- Connects one blade of an NH1 fuse to a cable terminal; 250 A continuous, at most 3.5 A/mm².
- Lengths run from the middle of the fuse, heights from the seat in the housing.
- Blade: 6 thick, 20 high, lower edge at 24. It swings in from above; the shortest ends at 65.
- A finger can reach in from the fuse side, so the gripping part must start no nearer than 46.
- Terminal: M10 stud at 87.5. The lug's tip comes 14 back toward the fuse.
- Fixing: one 4.2 screw, head 8 across, at 68.5.
- A separate steel spring squeezes the grip from outside with 85 N a side, on a line at length 51, height 30.5. Its ends are 3 mm wire, pointed.
- Room: 46 wide between insulating walls, 45 high.
- 180,000 a year.

One piece of copper avoids a joint between jaw and terminal. It is stamped from 3 mm strip in a progressive die, then silver-plated.

The strap is 30 mm wide. Its weakest section with full current is at the 4.5 mm screw hole: 250 / (25.5 x 3) = 3.3 A/mm². The two arms are 18 mm wide and grip from 46 to 64, so the shortest blade fills them.

The arms rise from the strap's edges, lean inward and then stand parallel, 6 mm apart on the blade. This lyre shape gives them length to flex. Their tips flare 30° to lead the blade in, and end level with its top edge.

Every bend has a 3 mm inner radius, one thickness. A 2.4 mm hole through each arm locates the spring's points, because copper alone would lose pressure when hot.

The model, in FreeCAD:

```python
"""Contact. Strap and lyre jaw in one, for an NH1 blade; y runs from the middle of the fuse, z from the strap's underside."""

import math

import FreeCAD as App
import Part
from FreeCAD import Vector

BLADE_T = 6
STRAP_T = 3
STRAP_W = 30
STRAP_R = 1.5
STRAP_IN = 44
STRAP_END = 100
JAW_IN, JAW_OUT = 46, 64  # 6 further out than an open NH1 base has it, so that a finger from the fuse side falls short
SCREW_AT, SCREW_HOLE = 68.5, 4.5  # the screw's head leaves 15 for the tip of a cable lug
TERMINAL_AT, TERMINAL_HOLE = 87.5, 11
JAW_R = 1.5 * STRAP_T  # bends, at the middle of the strip
JOG, FLARE = 65, 30
JOG_RUN = (STRAP_W / 2 + JAW_R - (BLADE_T + STRAP_T) / 2 - 2 * JAW_R * (1 - math.cos(math.radians(JOG)))) / math.sin(math.radians(JOG))
JAW_RUNS = [(STRAP_W / 2, 90), (STRAP_T, JOG), (JOG_RUN, -JOG), (15.8, -FLARE), (4, 0)]  # straight, then turn
RING_AT = 51
RING_Z = 30.5
RING_SEAT = 2.4


def along(heading):
    """The direction of a heading in the XZ plane, in degrees from x towards z."""
    return Vector(math.cos(math.radians(heading)), 0, math.sin(math.radians(heading)))


def bent(start, runs, radius, offset):
    """A line beside the middle line of a strip that sets off along x, offset to its left."""
    at, heading = start, 0
    edges = []
    for straight, turn in runs:
        side = along(heading + 90) * offset
        end = at + along(heading) * straight
        edges.append(Part.LineSegment(at + side, end + side).toShape())
        at = end
        if turn:
            r = math.copysign(radius, turn)
            centre = at + along(heading + 90) * r
            points = [centre + along(heading + 90 + a) * (offset - r) for a in (0, turn / 2, turn)]
            edges.append(Part.Arc(*points).toShape())
            heading += turn
            at = centre - along(heading + 90) * r
    return edges


def strip(start, runs, radius, thickness):
    """The section of a bent strip."""
    left = bent(start, runs, radius, thickness / 2)
    right = bent(start, runs, radius, -thickness / 2)
    ends = [
        Part.LineSegment(left[i].Vertexes[i].Point, right[i].Vertexes[i].Point).toShape()
        for i in (0, -1)
    ]
    return Part.Face(Part.Wire(Part.sortEdges(left + right + ends)[0]))


section = strip(Vector(0, JAW_IN, STRAP_T / 2), JAW_RUNS, JAW_R, STRAP_T)
jaw = section.extrude(Vector(0, JAW_OUT - JAW_IN, 0))

strap = Part.makeBox(STRAP_W, STRAP_END - STRAP_IN, STRAP_T, Vector(-STRAP_W / 2, STRAP_IN, 0))
strap = strap.makeFillet(STRAP_R, [e for e in strap.Edges if e.BoundBox.ZLength > STRAP_T / 2])
# for an M10 cable lug
strap = strap.cut(Part.makeCylinder(TERMINAL_HOLE / 2, STRAP_T + 2, Vector(0, TERMINAL_AT, -1)))
strap = strap.cut(Part.makeCylinder(SCREW_HOLE / 2, STRAP_T + 2, Vector(0, SCREW_AT, -1)))

contact = strap.multiFuse([jaw, jaw.mirror(Vector(0, 0, 0), Vector(1, 0, 0))]).removeSplitter()

# seats for the spring's ends
seats = Part.makeCylinder(RING_SEAT / 2, STRAP_W, Vector(-STRAP_W / 2, RING_AT, RING_Z), Vector(1, 0, 0))
contact = contact.cut(seats)

result = contact
Part.show(result)
```
